This cover closes the front of a gate drive's gearbox and carries the output shaft's front bearing and lip seal. Measured from the housing's front face, outward positive, the 25 × 47 × 12 mm bearing lies from −8 to +4 mm and the 25 × 40 × 7 mm seal from 5 to 12 mm. The housing offers a 77 mm bore, 6 mm deep, with the gearbox's 76 mm chamber open behind it, and four M4 threads on 70 × 60 mm, all centred on the shaft; a 74 × 1.5 mm O-ring seals the bore. A sprocket turns 15 mm outside the face, and a clutch pin sweeps a 40 mm circle up to 9.3 mm inside it. The bearing brings up to 3.1 kN radially and 300 N outward. The gearbox holds grease and stands in the rain; 4,000 covers are needed a year.

Bearing, seal and spigot must share one axis, so the cover is die-cast in A380 and all three are turned in one chucking. At this volume the die pays, and it leaves little to machine.

The spigot is 76.95 mm across and 5 mm long. Its O-ring groove has a root of 74.55 mm, which squeezes the 1.5 mm cord to about 1.2 mm. The bearing seat stands in a 55 mm boss that reaches 8 mm into the housing, 1.3 mm short of the clutch pin. Its wall is 4 mm thick, and 3.1 kN over 47 × 12 mm is 5.5 MPa. A shoulder at +4 mm takes the outward thrust.

Between boss and spigot the casting is hollowed, up to 2 mm outside the housing's face. Round the seal, under the cone, a ring about 8 mm thick remains, twice the boss's wall; pores may open there in turning, so the turned seats must be checked for them. Outside, the 5 mm flange with four ears rises in a cone to a 46 mm nose at 14 mm, which clears the sprocket by 1 mm. A 2 mm lip behind the seal leaves a 27 mm hole for the shaft.

CAD program (CadQuery, mm):

```python
"""Front cover."""

import math
import cadquery as cq

B6005 = (25, 47, 12, 32)
OUTPUT_SEAL = (25, 40, 7)
RING_GROOVE_W, RING_GROOVE_DEPTH, RING_AT = 2.15, 1.2, -2.2
CLEAR = {4: 4.5, 5: 5.5}
LEAD_IN = 0.5
PLAY = 0.05  # off the shaft, in spigots and sliding seats
STOCK = 0.4
CORE_DRAFT = 2
CAST_R, CORNER_R = 1, 0.6  # inside corners that stay, and those that are machined out
WALL_Y = 33
COVER_SEAT_D = 77
COVER_D, COVER_T, COVER_EDGE = 84, 5, 1.5
COVER_CONE_D, COVER_NOSE_D, COVER_NOSE = 72, 46, 47
COVER_SCREW, COVER_SCREW_PITCH, COVER_LUG_D = (4, 12), (70, 60), 9.5
COVER_SPIGOT_L, COVER_BOSS_D = 5, 55
FRONT_BEARING, FRONT_SEAL = 25, 38


def corners(pitch, x=0, y=0):
    """The four points of a rectangular hole pattern."""
    return [(x + i * pitch[0] / 2, y + j * pitch[1] / 2) for i, j in ((1, 1), (-1, 1), (-1, -1), (1, -1))]


def polar(radius, angle):
    return radius * math.cos(math.radians(angle)), radius * math.sin(math.radians(angle))


def turned(outline):
    """The solid of revolution about z of an outline of (radius, z); a third number rounds that corner."""
    points = [point[:2] for point in outline]
    section = cq.Sketch().polygon(points + points[:1])
    for r, z, radius in (point for point in outline if len(point) > 2):
        section = section.reset().vertices(cq.selectors.NearestToPointSelector((r, z, 0))).fillet(radius)
    return cq.Workplane("XZ").placeSketch(section.reset()).revolve(360, (0, 0, 0), (0, 1, 0))


def eared(d, pitch, ear_d, blend):
    """A round flange with four ears that blend into it."""
    r, ear, reach = d / 2, ear_d / 2, math.hypot(*pitch) / 2
    spread = math.degrees(math.acos((reach**2 + (r + blend) ** 2 - (ear + blend) ** 2) / (2 * reach * (r + blend))))
    ways = [math.degrees(math.atan2(y, x)) for x, y in corners(pitch)]
    outline = cq.Workplane("XY").moveTo(*polar(r, ways[0] - spread))
    for way, following in zip(ways, ways[1:] + ways[:1]):
        middle = cq.Vector(*polar(reach, way))
        a, b = (middle + (cq.Vector(*polar(r + blend, way + side * spread)) - middle).normalized() * ear for side in (-1, 1))
        outline = (
            outline.radiusArc((a.x, a.y), blend)
            .threePointArc(polar(reach + ear, way), (b.x, b.y))
            .radiusArc(polar(r, way + spread), blend)
            .radiusArc(polar(r, following - spread), -r)
        )
    return outline.close()


def spigot_cut(d, length, reach):
    """What the lathe takes from the cover's underside to leave its spigot, with the O-ring's groove."""
    r, root, z0, z1 = d / 2, d / 2 - RING_GROOVE_DEPTH, RING_AT - RING_GROOVE_W / 2, RING_AT + RING_GROOVE_W / 2
    return turned([(r - 5, -length), (r - 5, -length - 1), (reach, -length - 1), (reach, 0), (r, 0),
                   (r, z1), (root, z1), (root, z0), (r, z0), (r, LEAD_IN - length), (r - LEAD_IN, -length)])


COVER_BEARING, COVER_SEAL, COVER_TOP = FRONT_BEARING - WALL_Y, FRONT_SEAL - WALL_Y, COVER_NOSE - WALL_Y
COVER_HOLE_D = B6005[0] + 2


def front_cover_casting():
    spigot, boss, seat, seal = COVER_SEAT_D / 2 + STOCK, COVER_BOSS_D / 2, B6005[1] / 2 - STOCK, OUTPUT_SEAL[1] / 2 - STOCK
    low, shoulder, lip = -COVER_SPIGOT_L - STOCK, COVER_BEARING + B6005[2] - STOCK, COVER_SEAL + OUTPUT_SEAL[2] - STOCK
    flange = (
        eared(COVER_D, COVER_SCREW_PITCH, COVER_LUG_D, COVER_LUG_D)
        .extrude(COVER_T + STOCK, taper=CORE_DRAFT)
        .faces(">Z").edges().fillet(COVER_EDGE / 2)
        .translate((0, 0, -STOCK))
    )
    dome = turned([(0, 0), (COVER_D / 2 - 2, 0), (COVER_D / 2 - 2, COVER_T), (COVER_CONE_D / 2, COVER_T, 10),
                   (COVER_NOSE_D / 2, COVER_TOP, 5), (0, COVER_TOP)])
    return (
        flange.union(dome)
        .union(turned([(0, 0), (0, COVER_BEARING), (boss, COVER_BEARING), (boss + 0.35, low), (spigot - 0.2, low),
                       (spigot, -STOCK, CORNER_R), (spigot + 2, -STOCK), (spigot + 2, 0)]))
        .cut(turned([(boss + 0.35, low), (spigot - 3.9, low), (spigot - 4.4, 2, CAST_R), (boss + 0.8, 2, CAST_R)]))
        .cut(turned([(0, COVER_BEARING), (seat + 0.1, COVER_BEARING), (seat - 0.3, shoulder, CORNER_R), (seal + 0.1, shoulder), (seal - 0.2, lip, CORNER_R),
                     (COVER_HOLE_D / 2 - STOCK, lip), (COVER_HOLE_D / 2 - STOCK - 0.1, COVER_TOP), (0, COVER_TOP)]))
    )


def front_cover_bore():
    """The seats of bearing and lip seal, from the inside out"""
    seat, seal, shoulder, lip = B6005[1] / 2, OUTPUT_SEAL[1] / 2, COVER_BEARING + B6005[2], COVER_SEAL + OUTPUT_SEAL[2]
    return [(seat + LEAD_IN, COVER_BEARING), (seat, COVER_BEARING + LEAD_IN), (seat, shoulder), (seal + LEAD_IN, shoulder), (seal, shoulder + LEAD_IN),
            (seal, lip), (COVER_HOLE_D / 2, lip), (COVER_HOLE_D / 2, COVER_TOP)]


screw_holes = cq.Workplane("XY").pushPoints(corners(COVER_SCREW_PITCH)).circle(CLEAR[COVER_SCREW[0]] / 2).extrude(COVER_T)

cover = (
    front_cover_casting()
    .cut(spigot_cut(COVER_SEAT_D - PLAY, COVER_SPIGOT_L, COVER_D))
    .cut(turned([(0, COVER_BEARING), *front_cover_bore(), (0, COVER_TOP)]))
    .cut(screw_holes)
)

result = cover
```
